Each side of a robot's upper arm has a long oval cover that must keep out oil mist, and 800 seals are needed a year, two per arm. Taking the elbow axis as zero, x forward and z up, the casting's rim is 4.5 mm wide; its outline has a radius of 51.5 mm about the axis and 45.5 mm about (−16.3, −133), runs straight behind, and is hollow in front with a 70 mm radius about (90.3, −81.3). M3 screws pass at (1, 48.3), (47.5, −9), (22, −127), (−15, −173.5), (−55, −132) and (−48.3, −2). Round each screw a boss of 4.5 mm radius widens the rim, but a bore of 45.3 mm radius about the elbow axis cuts into the upper three. The left rim mirrors the right, and the cover stands 0.7 mm off either. The cover's edge is 2.5 mm wide, and broader than the bosses at the screws.

With only 4.5 mm of rim, the seal needs nearly all of it. It starts 0.2 mm inside the outline, so that it does not bulge into view, and ends at the rim's inner edge: a band 4.3 mm wide. The cover's edge squeezes only the outer 2.3 mm of it; the inner 2 mm stiffens the ring for laying.

Closed-cell foam, 1 mm thick, squeezed by 30%, fills the 0.7 mm gap with little force on the cover.

The three screw holes round the elbow would cut most of the way through so narrow a band. At each of the six an ear of 4.2 mm radius widens it inwards and leaves 2.5 mm of foam between the 3.4 mm hole and the inside. Outside the top and front holes only about 1.3 mm remains, and 1.6 mm outside the rear one. The ears can't make up for all of that: the bore in the casting leaves metal behind only about 1.3 mm of the 2.5 mm. These three holes are the seal's weakest places, and the first to look at for oil.

The piece is flat and has no front or back. Turned over, it fits the mirrored rim, so one cutting shape serves both sides.

CAD program (OpenSCAD, mm):

```openscad
// Arm gasket, drawn flat: x is forward and y is up the arm from the shoulder axis, so the elbow axis lies at y = 275.

$fn = 240;

UPPER_ARM = 275;
WALL = 4.5;
FOAM = 1;
CLEARANCE = 3.4;  // M3
CHEEK_R = [51.5, 45.5];  // radii at the elbow and at the lower end
CHEEK_LENGTH = 134;
CHEEK_TILT = 7;
CHEEK_HOLLOW = [-42, 70];  // the front edge leaves the elbow's circle at this angle, on this radius
ARM_SCREWS = [[1, 323.3], [47.5, 266], [22, 148], [-15, 101.5], [-55, 143], [-48.3, 273]];
EAR = 4.2;

function polar(r, angle, centre = [0, 0]) = centre + r * [cos(angle), sin(angle)];

// Points along an arc; skip leaves out that many at its end.
function arc(r, start, end, centre, skip = 0) =
    let (n = ceil(abs(end - start) / 360 * $fn))
    [for (k = [0 : n - skip]) polar(r, start + (end - start) * k / n, centre)];

function down_the_cheek(distance) = polar(distance, 270 - CHEEK_TILT, [0, UPPER_ARM]);

// Round at the elbow and at its lower end, straight behind, hollow in front.
module cheek_outline(by = 0) {
    upper = down_the_cheek(0);
    lower = down_the_cheek(CHEEK_LENGTH);
    big = CHEEK_R[0];
    small = CHEEK_R[1];
    leave = CHEEK_HOLLOW[0];
    radius = CHEEK_HOLLOW[1];
    hollow = polar(big + radius, leave, upper);
    rear = 270 - CHEEK_TILT - acos((big - small) / CHEEK_LENGTH);
    ahead = atan2(hollow[1] - lower[1], hollow[0] - lower[0])
        - acos((small + radius) / norm(hollow - lower));

    polygon(concat(
        arc(radius + by, 180 + ahead, 180 + leave, hollow, skip = 1),
        arc(big - by, leave, rear, upper),
        arc(small - by, rear, 360 + ahead, lower)
    ));
}

module holes_at(spots, d) {
    for (spot = spots)
        translate(spot) circle(d = d);
}

// A flat seal round an opening, with an ear at each screw.
module arm_gasket_blank() {
    difference() {
        cheek_outline(0.2);
        difference() {
            cheek_outline(WALL);
            holes_at(ARM_SCREWS, 2 * EAR);
        }
        holes_at(ARM_SCREWS, CLEARANCE);
    }
}

linear_extrude(FOAM) arm_gasket_blank();
```
